You are designing the ceiling of the goods bin in a delivery robot. It also carries the robot's head and the door's upper pivot. Datum: door axis, x right, y rear.

- Below: four posts, M6, at (±42, 152), (158, 62) and (−152, −70).
- Above: pivot pin, M5 from below, at the centre; three short pillars with 6 mm long M4 studs at (80, 50), (−50, 50) and (−55, −85); two tall pillars, M4 from below, at (±75, 163).
- Lamp: its 100 × 10 mm lens stands 6 mm down into the plate at (0, 85), screwed M3 at x = ±62.
- Cables: a 30 mm grommet at (0, 155), and a tie near (−68, 142).

The door's arm sweeps the front and right side with its inner face 184 mm from the axis. A guest's lean can put 230 N on any pillar. 2,000 a year.

All neighbours sit square on one flat piece, so it is cut by laser from 6 mm sheet. Aluminium 5052 keeps weight down high in the robot. Six millimetres takes the pillars' studs over their full length in tapped holes and brings the lamp's lens flush with the ceiling.

The front is a disc of 179 mm radius, 5 mm inside the door arm's sweep. The two tall pillars stand right on that radius, so the back is squared out to y = 182 and x = ±95, beyond the arm's reach.

The pillar at (−55, −85) lies about 52 mm outside the line between the two foremost posts. With 230 N on it the plate bends with 11.9 N m. Even if a strip only 60 mm wide took it all, that is 33 N/mm², far below yield.

The lamp's window has 0.5 mm of play all round. Two 6.6 mm holes leave a bridge for the cable tie.

The part in FreeCAD (millimetres):

```python
"""Roof plate."""

import math

import FreeCAD as App
import Part
from FreeCAD import Vector

SIDES = (1, -1)
CLEAR = {3: 3.4, 4: 4.5, 5: 5.5, 6: 6.6}  # ISO 273 clearance holes
TALL_PILLARS, SHORT_PILLARS = [(75, 163), (-75, 163)], [(80, 50), (-50, 50), (-55, -85)]  # clear of the door's sweep
TIE_HOLE, TIE_PITCH = 6.6, 14  # a pair of holes leaves a bridge for a cable tie
ROOF_TIE = (-68, 142)
GROMMET_HOLE = 30
TRUNK = (0, 155)
ROOF_R = 179
ROOF_T = 6
ROOF_POSTS = [(42, 152), (-42, 152), (158, 62), (-152, -70)]
LAMP_Y, LAMP_LENS, LAMP_HOLES = 85, (100, 10), 124


def both_sides(half):
    return [*half, *[(-x, *rest) for x, *rest in half[::-1]]]


def bridges(along_y=(), along_x=()):
    return TIE_HOLE, [(x + s * dx, y + s * dy) for places, dx, dy in ((along_y, TIE_PITCH / 2, 0), (along_x, 0, TIE_PITCH / 2)) for x, y in places for s in SIDES]


def holes(*groups):
    """Cutters for round holes; each group is a diameter and its places."""
    return [Part.makeCylinder(d / 2, ROOF_T, Vector(x, y, 0)) for d, places in groups for x, y in places]


def roof_outline():
    """The disc with a square-shouldered back, its two corners rounded."""
    x, y, r = 190 / 2, ROOF_R + 3, 20
    shoulder = math.sqrt(ROOF_R**2 - x**2)  # where the straight sides meet the disc
    mid = r * (1 - math.sqrt(0.5))
    return Part.Wire([
        Part.LineSegment(Vector(x, shoulder, 0), Vector(x, y - r, 0)).toShape(),
        Part.Arc(Vector(x, y - r, 0), Vector(x - mid, y - mid, 0), Vector(x - r, y, 0)).toShape(),
        Part.LineSegment(Vector(x - r, y, 0), Vector(r - x, y, 0)).toShape(),
        Part.Arc(Vector(r - x, y, 0), Vector(mid - x, y - mid, 0), Vector(-x, y - r, 0)).toShape(),
        Part.LineSegment(Vector(-x, y - r, 0), Vector(-x, shoulder, 0)).toShape(),
        Part.Arc(Vector(-x, shoulder, 0), Vector(0, -ROOF_R, 0), Vector(x, shoulder, 0)).toShape(),
    ])


roof = Part.Face(roof_outline()).extrude(Vector(0, 0, ROOF_T))

lens_x, lens_y = LAMP_LENS[0] + 1, LAMP_LENS[1] + 1
lens = Part.makeBox(lens_x, lens_y, ROOF_T, Vector(-lens_x / 2, LAMP_Y - lens_y / 2, 0))
lens = lens.makeFillet(2, [e for e in lens.Edges if e.BoundBox.ZLength > ROOF_T / 2])

roof = roof.cut([lens, *holes((CLEAR[5], [(0, 0)]), (GROMMET_HOLE, [TRUNK]), (CLEAR[6], ROOF_POSTS), (CLEAR[4], TALL_PILLARS), (4, SHORT_PILLARS),
                              bridges(along_x=[ROOF_TIE]), (3, both_sides([(LAMP_HOLES / 2, LAMP_Y)])))])

result = roof
Part.show(result)
```
